In a robot's balancer a rod pulls two nested coil springs together, and this part passes their force to the rod. Let z = 0 be the springs' ground end face, with z away from them.

The outer spring is 260 mm outside with 24 mm wire; the inner one is 190 mm outside with 18 mm wire. Together they push with 13 to 25 kN at every swing of the arm, about five eighths of it from the outer one. The can round them has a 268 mm bore, which must not be touched.

The rod is 50 mm thick up to z −14, where it steps down to 37 mm; an M40 x 1.5 thread runs from z −9 to 35. A lock nut 9 mm thick goes behind your part. At the end of the stroke, with the arm upright, the rim of a fixed cover stands at z 23, and at least 5 mm must stay free. That rim is 241 mm inside; within it the cover is hollow and clears the nut and the rod's end. It runs in grease. 2,000 a year.

A stepped disc of C45, forged to save turning a 262 mm bar away, then turned all over and threaded.

The rim is 262 mm across, so it backs the whole outer spring and clears the can by 3 mm all round. A boss of 142 mm stands 14 mm into the inner spring, whose bore is 154 mm. It keeps that spring roughly central and lets 26 mm of thread engage. Its end seats on the rod's shoulder, and the lock nut secures it from behind.

The springs bend the rim about the boss. At 25 kN the moment there is roughly 15,700 x 47 + 9,300 x 15 = 880,000 N mm, spread over 446 mm of circumference. With 17 mm of thickness that makes about 41 MPa, which C45 bears for a long life. The same 17 mm leaves 6 mm before the cover. Blackening protects it until it is greased.

The part in CadQuery (millimetres):

```python
"""Spring plate."""

import cadquery as cq

LEAD_IN = 0.5
SPRING_PLATE_THICK = 17  # with the arm upright it stands 6 mm short of the cover

flange = cq.Workplane("XY").circle(262 / 2).extrude(SPRING_PLATE_THICK).edges("%CIRCLE").chamfer(LEAD_IN)
spigot = cq.Workplane("XY").circle(142 / 2).extrude(-14).faces("<Z").edges().chamfer(LEAD_IN)

result = (
    flange.union(spigot)
    .faces(">Z")
    .workplane(origin=(0, 0, SPRING_PLATE_THICK))
    .hole(40)
    .edges("%CIRCLE")
    .edges(cq.selectors.RadiusNthSelector(0))
    .chamfer(LEAD_IN)
)
```
